In a robot's elbow a cable bundle, 13.4 mm wide and 16.4 mm deep, comes up through a turning hollow shaft and then lies in a flat loop in a fixed tray; this guide turns with the shaft through 250 degrees, leads the bundle from one to the other, and anchors it with a 3.6 × 1 mm cable tie. The shaft's end face is the datum: its bore is 83 mm with a lip inside, 7.5 mm wide and 6 mm thick, the bundle rises 32.5 mm from the axis through a notch in this lip, 17 mm wide and reaching out to 41 mm from the axis, a motor ends 3 mm below the face, the tray's floor lies 3.5 mm above it round a 98 mm hole, and a cover closes the room at 23 mm. Where it moves, the bundle's middle must not bend below 30 mm, in either direction; the yearly need is 300.

Two curved walls, a rounded tongue and tie slots in one piece call for printing in PA12 powder. At 300 a year a mould isn't worth it, and the cables slide well on nylon.

The base is a disc, 96 mm across and 3.5 mm thick, so its top is flush with the tray's floor. An opening 20 mm wide lets the bundle up. A tongue with a radius of 10.4 mm leads it into the flat, and the tie passes through two slots in the tongue. This bend never moves, so it may be tight.

Past the tie, a wall flares away on each side, and the bundle winds on to one or the other as the joint turns. The walls' outer radius is 24 mm, so the bundle's middle bends to 24 + 6.7 = 30.7 mm. They are 1.6 mm thick with beaded ends, and stop 19.9 mm above the shaft, under the cover. Four M3 screws enter the shaft's lip, clear of the opening.

The part in CadQuery (millimetres):

```python
"""Elbow horn."""

import math
import cadquery as cq

CLEARANCE = {3: 3.4, 4: 4.5, 5: 5.5, 6: 6.6}
BUNDLE, DIVE, FLARE, FLARE_ANGLE = 13.4, 18.6, 24, 100  # the bundle's width; its radius where it leaves the loop's plane; the horn's two flares
HORN, GUIDE_WALL, HORN_SCREWS = 3.5, 1.6, (-90, -35, 35, 90)
TIE = (3.6, 1)
TIE_AT = 2.6
TIE_SEAT = (6.5, 20)
OUT = 32.5  # the passage's middle from the axis
DEEP = 16.4  # of the bundle, along the axis
HORN_D = 96
PASSAGE = 83


def sin(angle):
    return math.sin(math.radians(angle))


def cos(angle):
    return math.cos(math.radians(angle))


def horn_spots():
    return [((PASSAGE / 2 - 3) * cos(angle), (PASSAGE / 2 - 3) * sin(angle)) for angle in HORN_SCREWS]


def tie_seat():
    """A tongue that leads the bundle down from a throat along +x, with two slots for its tie. The floor's top is z = 0."""
    (long, wide), radius, half = TIE_SEAT, DIVE - DEEP / 2, TIE[0] / 2 + 0.3
    turn = math.degrees(math.asin(long / radius))
    tongue = (
        cq.Workplane("XZ")
        .moveTo(0, -HORN)
        .lineTo(0, 0)
        .threePointArc(
            (radius * sin(turn / 2), radius * (cos(turn / 2) - 1)),
            (long, radius * (cos(turn) - 1)),
        )
        .lineTo(long, -HORN)
        .close()
        .extrude(wide / 2, both=True)
    )
    slot_y = BUNDLE / 2 + (TIE[1] + 0.2) / 2
    slots = (
        cq.Workplane("XY")
        .pushPoints([(TIE_AT, -slot_y), (TIE_AT, slot_y)])
        .rect(2 * half, TIE[1] + 0.6)
        .extrude(-HORN)
    )
    return tongue.cut(slots)


def guide(throat):
    """The wall that flares away from the throat on its +y side, with a round bead at its end."""
    middle = BUNDLE / 2 + FLARE
    inner = FLARE - GUIDE_WALL

    def at(radius, turn):
        return throat + radius * cos(-90 - turn), middle + radius * sin(-90 - turn)

    wall = (
        cq.Workplane("XY", origin=(0, 0, HORN))
        .moveTo(*at(FLARE, 0))
        .threePointArc(at(FLARE, FLARE_ANGLE / 2), at(FLARE, FLARE_ANGLE))
        .lineTo(*at(inner, FLARE_ANGLE))
        .threePointArc(at(inner, FLARE_ANGLE / 2), at(inner, 0))
        .close()
        .extrude(DEEP)
    )
    bead = (
        cq.Workplane("XY", origin=(0, 0, HORN))
        .pushPoints([at(inner, FLARE_ANGLE)])
        .circle(GUIDE_WALL - 0.05)
        .extrude(DEEP)
    )
    return wall.union(bead)


throat = OUT - DIVE
window = PASSAGE / 2 + 0.5 - throat

plate = (
    cq.Workplane("XY")
    .circle(HORN_D / 2)
    .moveTo(throat + window / 2, 0)
    .rect(window, TIE_SEAT[1])
    .extrude(HORN)
)
screws = cq.Workplane("XY").pushPoints(horn_spots()).circle(CLEARANCE[3] / 2).extrude(HORN)
flare = guide(throat)

result = (
    plate
    .cut(screws)
    .union(tie_seat().translate((throat, 0, HORN)))
    .union(flare)
    .union(flare.mirror("XZ"))
)
```
